A machine on wheels is pulled and lifted by a grip across two tubes. The grip is split in the plane of the tubes' axes; this is its rear half. Heights are from the tubes' top ends.
- Tubes: 18 × 12 mm, the long side across, 126 mm apart. The grip may reach down to −25 mm.
- Front half: two 2.9 × 16 mm tapping screws from this side, at x = ±59.5 mm, height −13 mm, through the tubes.
- Lift: 785 N on the grip, half of it on this piece.
- Push button in the top: 32 × 13 mm, 6 mm travel, lower edge at 14 mm. Inside it has a collar 36 × 15 mm, up to 23.3 mm, that keeps it in, and a bar 130 × 7 mm, over a 7 mm spring that stands at 4.5 mm. A 3 mm wire runs in the bar, at 17 mm, and down into the tubes at x = ±65 mm. Guide and stop the button, and hold the spring.
- The stowed grip sinks through a 162 mm wide opening that ends 17 mm behind the tubes' axes.
- Outdoors; 3,000 yearly.

Half the lift, 392 N in the middle of a 126 mm span, bends this piece with 392 × 126 / 4 = 12 N m. The button's opening weakens the bar just there, and I estimate about 40 MPa. Plain ABS would be at its limit; PA6-GF30 has a good reserve even when damp.

The piece is an injection-moulded trough, 151 mm wide and 12 mm deep with 2.5 mm walls. It passes the stowing opening, and the edges in the hand are rounded to 6 mm. The bar is 24 mm high, and a 25 mm wide leg runs down over each tube.

Each leg has a recess for half a tube, a rib near the tube's end and a screw boss that bears on the tube's back. The screw heads sink into counterbores. In the middle, two ribs hold the spring sideways between them and stop the pressed button; two more guide it. All of these stand in the direction of draw, so the mould opens without slides.

With the spring's two ribs alone, its foot could slide 6 mm back, as far as the back wall. So a third rib, drawn the same way, stands midway between them, as high as they are, and ends 3.7 mm behind the tubes' axes, 0.2 mm from the spring. It holds the spring only toward the back; I ask the front half's designer for the same rib, ending 3.7 mm in front of the axes.

The part in FreeCAD (millimetres):

```python
"""Grip back. z runs up the tubes, whose top ends are at z = 642 and whose axes lie in y = 0; the piece's back faces -y."""

import math

import FreeCAD as App
import Part
from FreeCAD import Vector

TUBE_X = 63
INNER = (18, 12, 2)
MIDDLE_TOP = 615
INNER_TOP = 642
SLEEVE_LIP = 2
GRIP_W, GRIP_D, GRIP_BAR, GRIP_LEG, GRIP_WALL = 151, 24, 24, 25, 2.5
GRIP_FOOT, GRIP_TOP = MIDDLE_TOP + SLEEVE_LIP, 668
GRIP_SCREW = (TUBE_X - 3.5, 629)  # the front half's bosses pass through the tubes
BUTTON, BUTTON_STROKE = (32, 13), 6
WIRE_H = 659

SIDES = (-1, 1)
BACKWARD = App.Rotation(Vector(1, 0, 0), 90)  # turns z to -y
FORWARD = App.Rotation(Vector(1, 0, 0), -90)  # turns z to +y


def outline(points, radii):
    """A flat outline through points, with square corners; radii rounds the corners at some of them, by their number."""
    points = [Vector(x, y, 0) for x, y in points]
    arcs, ends = {}, []
    for k, corner in enumerate(points):
        radius = radii.get(k, 0)
        before = (points[k - 1] - corner).normalize() * radius
        after = (points[(k + 1) % len(points)] - corner).normalize() * radius
        start, end = corner + before, corner + after
        if radius:
            middle = corner + (before + after) * (1 - math.sqrt(0.5))
            arcs[k] = Part.Arc(start, middle, end).toShape()
        ends.append((start, end))
    edges = []
    for k in range(len(points)):
        if k in arcs:
            edges.append(arcs[k])
        edges.append(Part.LineSegment(ends[k][1], ends[(k + 1) % len(points)][0]).toShape())
    return Part.Wire(edges)


def rounded(section, grow=0):
    x, y, radius = section[0] / 2 + grow, section[1] / 2 + grow, section[2] + grow
    return outline([(-x, -y), (x, -y), (x, y), (-x, y)], {k: radius for k in range(4)})


def drafted(shape, point, rotation, depth, taper):
    """Extrudes an outline, given as a function of its inset, with draft."""
    end = shape(depth * math.tan(math.radians(taper)))
    end.translate(Vector(0, 0, depth))
    solid = Part.makeLoft([shape(0), end], True, True)
    solid.Placement = App.Placement(point, rotation)
    return solid


def drafted_rib(section, x, z, height):
    """A rib that rises from the back."""
    return drafted(lambda inset: rounded(section, -inset), Vector(x, -depth, z), FORWARD, height, 1)


def fillet_back(solid, y, above, radius):
    """Rounds the edges of the face at y whose centres are higher than above."""
    edges = [e for e in solid.Edges if abs(e.CenterOfMass.y - y) < 0.01 and e.CenterOfMass.z > above]
    return solid.makeFillet(radius, edges)


BUTTON_FOOT = WIRE_H - 3
BUTTON_LEDGE = GRIP_TOP - GRIP_WALL - 0.2


def grip_outline(inset):
    x, gap, low = GRIP_W / 2 - inset, GRIP_W / 2 - GRIP_LEG + inset, GRIP_FOOT + inset
    under, top = GRIP_TOP - GRIP_BAR + inset, GRIP_TOP - inset
    return outline([(gap, low), (x, low), (x, top), (-x, top), (-x, low), (-gap, low), (-gap, under), (gap, under)], {2: 18 - inset, 3: 18 - inset, 6: 8 + inset, 7: 8 + inset})


GRIP_SEAT = 8.5

depth, boss = GRIP_D / 2, 4
half = drafted(grip_outline, Vector(0, 0, 0), BACKWARD, depth, 1.5)
half = fillet_back(half, -depth, GRIP_FOOT + 2, 6)

room = drafted(lambda inset: grip_outline(GRIP_WALL + inset), Vector(0, 0, 0), BACKWARD, depth - GRIP_WALL, 1.5)
room = fillet_back(room, GRIP_WALL - depth, GRIP_FOOT + 4, 2)
rib = BUTTON_FOOT - BUTTON_STROKE
kept = []
for side in SIDES:  # a rib and a screw boss seat each tube
    kept.append(drafted_rib((GRIP_LEG + 4, 2.2, 0.5), side * TUBE_X, INNER_TOP - 5, depth))
    kept.append(Part.makeCone(boss, boss + 0.4, depth, Vector(side * GRIP_SCREW[0], -INNER[1] / 2, GRIP_SCREW[1]), Vector(0, -1, 0)))
    # these two hold the spring sideways and stop the button
    kept.append(drafted_rib((1.8, 10, 0.5), side * 4.6, rib - 4.85, depth))
    # and these two guide it
    kept.append(drafted_rib((1.5, 17, 0.5), side * BUTTON[0] / 3, WIRE_H - 1, depth - BUTTON[1] / 2 - 1.15))
# a third rib, midway between the spring's two, keeps its foot from sliding to the back wall
kept.append(drafted_rib((1.8, 10, 0.5), 0, rib - 4.85, depth - 3.7))
for piece in kept:
    room = room.cut(piece)
half = half.cut(room)

for side in SIDES:
    tube = (INNER[0] + 0.2, INNER_TOP - GRIP_FOOT + 2, 0.5)
    half = half.cut(drafted(lambda inset: rounded(tube, -inset), Vector(side * TUBE_X, 0, (GRIP_FOOT + INNER_TOP) / 2), BACKWARD, INNER[1] / 2, 0.7))
    x, z = side * GRIP_SCREW[0], GRIP_SCREW[1]
    half = half.cut(Part.makeCylinder(1.6, depth, Vector(x, -INNER[1] / 2, z), Vector(0, -1, 0)))
    half = half.cut(Part.makeCone(2.9, 3.1, depth, Vector(x, -GRIP_SEAT, z), Vector(0, -1, 0)))

button = Part.Face(rounded((*BUTTON, 5), 0.3)).extrude(Vector(0, 0, 6))
button.translate(Vector(0, 0, BUTTON_LEDGE - 1))
half = half.cut(button)

result = half.removeSplitter()
Part.show(result)
```
